Three 7.4 kg motors drive a robot's wrist through a greased gear room at the elbow, and this piece carries them and closes the room to IP54, 300 times a year. From the shaft axis, left and up positive, the motors stand at (−50, 62.4), (−50, −46.1) and (60, 0) mm, each 100 mm square with a Ø95 × 3 mm spigot, four M8 screws on Ø115, a 91 × 2 O-ring and a Ø52 pinion; the room's mouth spans −86 to 112 mm across and −89 to 98 mm up, but beyond 62 mm to the left it starts only at −32 mm, with seven M6 threads round it at (−93, 8), (8, −96.5), (50, −96.5), (120, −38), (120, 30), (120, 100) and (8, 105.5), 6 mm dowels at (32, −96.5) and (120, −4) and a ledge at −107 mm. A Ø24 thrust bearing on the shaft axis pushes back with 400 N, its rear face 4 mm behind the joint plane, and a cable box needs two M5 threads at (37, 101) and (97, 101).

All three motors must keep their gear centres, so one plate carries them. I cut it from 15 mm 6061-T6 by laser, then bore the seats and drill it in a jig. It is light, and at this volume a flat blank needs no pattern.

Each motor sits in a Ø95 recess 4.5 mm deep. The spigot fills 3 mm, and the O-ring is squeezed in the remaining 1.5 mm. That leaves 10.5 mm of plate round a Ø55 passage, which lets the Ø52 pinion through, so a motor comes off with its pinion on. Several of the M8 threads open into the room outside the O-rings, so the motors' screws need thread sealant; the plate's joint has no groove, and needs flange sealant.

One dowel fits a reamed hole. The other stands in a slot that points at the first, so scatter in their distance can't jam the plate.

The thrust bearing lies in a pocket 4 mm deep and Ø24.4. The play lets its washer float, so it takes the push without trying to centre the shaft. One M8 thread of the lower right motor lies 10.8 mm from the shaft axis, behind this pocket. Cut through like the others, it would break into the pocket's floor, 11 mm in, and a 25 mm screw would push the bearing 4 mm off its seat. So this one is blind: the drill goes 9 mm deep, its point ends at 10.2 mm, and a bottoming tap cuts 6.5 mm of thread. It takes an M8 × 16 screw, which the robot's parts list must give it; the other eleven are M8 × 20. Through the motor's 10 mm flange the short screw enters 6 mm, and that much thread shears at about 115 mm² × 205 MPa = 24 kN, above the screw's preload of 16 kN. A 20 mm screw put there by mistake jams with its head about 3 mm proud, and can't reach the bearing. The lower edge stays 3 mm above the ledge.

The part in CadQuery (millimetres):

```python
"""Motor plate. X points forward into the gear room, Y left and Z up; the shaft axis lies at Y 0, Z 200, the motors' face at X 130 and the joint plane at X 145."""

import math
import cadquery as cq

ELBOW_OFFSET = 200
BOX_X = (130, 233)
BOX_SIDE = -100
BOX_FAR = 128
BOX_CREST = 313
GEARBOX_X = 145
GEARBOX_FROM = 95
JUNCTION_AT = (BOX_X[0], 67, 301)
PLUG_PITCH = 30
SLOT_LENGTHS, SLOT_PLAY, SLOT_LEAD = {10: 12, 6: 7}, 0.05, 0.3  # by the dowel's diameter; across it; chamfer of the mouth
MOTOR_PILOT, MOTOR_CIRCLE = 95, 115
WRIST_MOTOR_SEAT = 4.5
SEAT_LEAD = 0.8
MODULE = 2
PINION_TEETH = 24
STAGES = [(56, 128.7), (44, 222.7), (36, 0)]  # teeth and angle of the roll, bend and twist stages
TWIST_RIM = 150
THRUST_BEARING = (10, 24, 9)  # 51100
PITCH = {5: 0.8, 8: 1.25}
CLEAR = {6: 6.6}
SINK = {6: 11}
DRILL_POINT = 140


def cos(degrees):
    return math.cos(math.radians(degrees))


def sin(degrees):
    return math.sin(math.radians(degrees))


def tapped(size, depth):
    """A blind tapped hole that enters along +X from the origin, with its drill's point."""
    pitch = PITCH[size]
    r, drill_r = size / 2, (size - pitch) / 2
    drill_depth = depth + 2 * pitch
    tip = drill_r / math.tan(math.radians(DRILL_POINT / 2))
    return (
        cq.Workplane("XY")
        .polyline([(0, 0), (0, r), (depth, r), (depth, drill_r), (drill_depth, drill_r), (drill_depth + tip, 0)])
        .close()
        .revolve(360, (0, 0, 0), (1, 0, 0))
    )


FOREARM_AT = (0, ELBOW_OFFSET)
# corners (Y, Z, radius)
MOTOR_PLATE = [(BOX_SIDE, GEARBOX_FROM + 1, 0), (74, GEARBOX_FROM + 1, 26), (74, 150, 2), (BOX_FAR, 150, 4), (BOX_FAR, BOX_CREST, 12),
               (-62, BOX_CREST, 2), (-64, BOX_CREST + 8, 3), (-84, BOX_CREST + 8, 3), (-86, BOX_CREST, 2), (BOX_SIDE, BOX_CREST, 8)]
PLATE_SCREWS = [(-93, 208), (8, 103.5), (50, 103.5), (120, 162), (120, 230), (120, 300), (8, 305.5)]
PLATE_PINS, PLATE_DOWEL = [(32, 103.5), (120, 196)], (6, 24)


def motor_at(teeth, angle):
    """Where a wrist motor stands on the plate."""
    distance = MODULE * (teeth + PINION_TEETH) / 2
    return (distance * cos(angle), ELBOW_OFFSET + distance * sin(angle))


THRUST_SEAT = TWIST_RIM - THRUST_BEARING[2]
MOTORS = [motor_at(*s) for s in STAGES]
JUNCTION_SCREWS = [(JUNCTION_AT[0], JUNCTION_AT[1] + side * PLUG_PITCH, JUNCTION_AT[2]) for side in (1, -1)]
MOTOR_SCREWS = [(y + MOTOR_CIRCLE / 2 * cos(a), z + MOTOR_CIRCLE / 2 * sin(a)) for y, z in MOTORS for a in (45, 135, 225, 315)]
SHORT_SCREW = min(MOTOR_SCREWS, key=lambda p: math.dist(p, FOREARM_AT))  # the one behind the thrust bearing

# Plate
thickness = GEARBOX_X - BOX_X[0]
plate = (
    cq.Workplane("YZ", origin=(BOX_X[0], 0, 0))
    .polyline([(y, z) for y, z, r in MOTOR_PLATE])
    .close()
    .extrude(thickness)
)
for y, z, r in MOTOR_PLATE:
    if r:
        plate = plate.edges("|X").edges(cq.selectors.NearestToPointSelector((BOX_X[0] + thickness / 2, y, z))).fillet(r)

# Motor pilots and pinion passages
plate = (
    plate.pushPoints(MOTORS).circle(MOTOR_PILOT / 2).cutBlind(WRIST_MOTOR_SEAT)
    .faces("<X").edges(cq.selectors.RadiusNthSelector(-1)).chamfer(SEAT_LEAD)
)
plate = plate.pushPoints(MOTORS).circle(55 / 2).cutThruAll()

# Motor bolts
plate = plate.pushPoints([p for p in MOTOR_SCREWS if p != SHORT_SCREW]).circle(8 / 2).cutThruAll()
# blind, for M8 x 16: the drill's point ends 0.8 short of the thrust bearing's pocket
plate = plate.cut(tapped(8, 6.5).translate((BOX_X[0], *SHORT_SCREW)))

# Plate screws
plate = plate.pushPoints(PLATE_SCREWS).circle(CLEAR[6] / 2).cutThruAll()
plate = plate.pushPoints(PLATE_SCREWS).circle(SINK[6] / 2).cutBlind(7)

# Dowel, and a slot for the second one that points at the first
plate = plate.pushPoints(PLATE_PINS[:1]).circle(PLATE_DOWEL[0] / 2).cutThruAll()
(y0, z0), (y1, z1) = PLATE_PINS
slot_angle = math.degrees(math.atan2(z1 - z0, y1 - y0))
plate = (
    plate.pushPoints(PLATE_PINS[1:])
    .slot2D(SLOT_LENGTHS[PLATE_DOWEL[0]], PLATE_DOWEL[0] + SLOT_PLAY, slot_angle)
    .cutThruAll()
)
plate = (
    plate.faces(">X")
    .edges(cq.selectors.BoxSelector((GEARBOX_X - 1, y1 - 5, z1 - 5), (GEARBOX_X + 1, y1 + 5, z1 + 5)))
    .chamfer(SLOT_LEAD)
)

# Junction screws
for p in JUNCTION_SCREWS:
    plate = plate.cut(tapped(5, 8 + 2 * PITCH[5]).translate(p))

# Thrust bearing: its washer floats, so that the radial bearing alone centres the wheel
plate = plate.cut(
    cq.Workplane("YZ", origin=(THRUST_SEAT, *FOREARM_AT))
    .circle((THRUST_BEARING[1] + 0.4) / 2)
    .extrude(GEARBOX_X - THRUST_SEAT)
)
plate = plate.faces(">X").edges(cq.selectors.NearestToPointSelector((GEARBOX_X, *FOREARM_AT))).chamfer(SEAT_LEAD)

result = plate
```
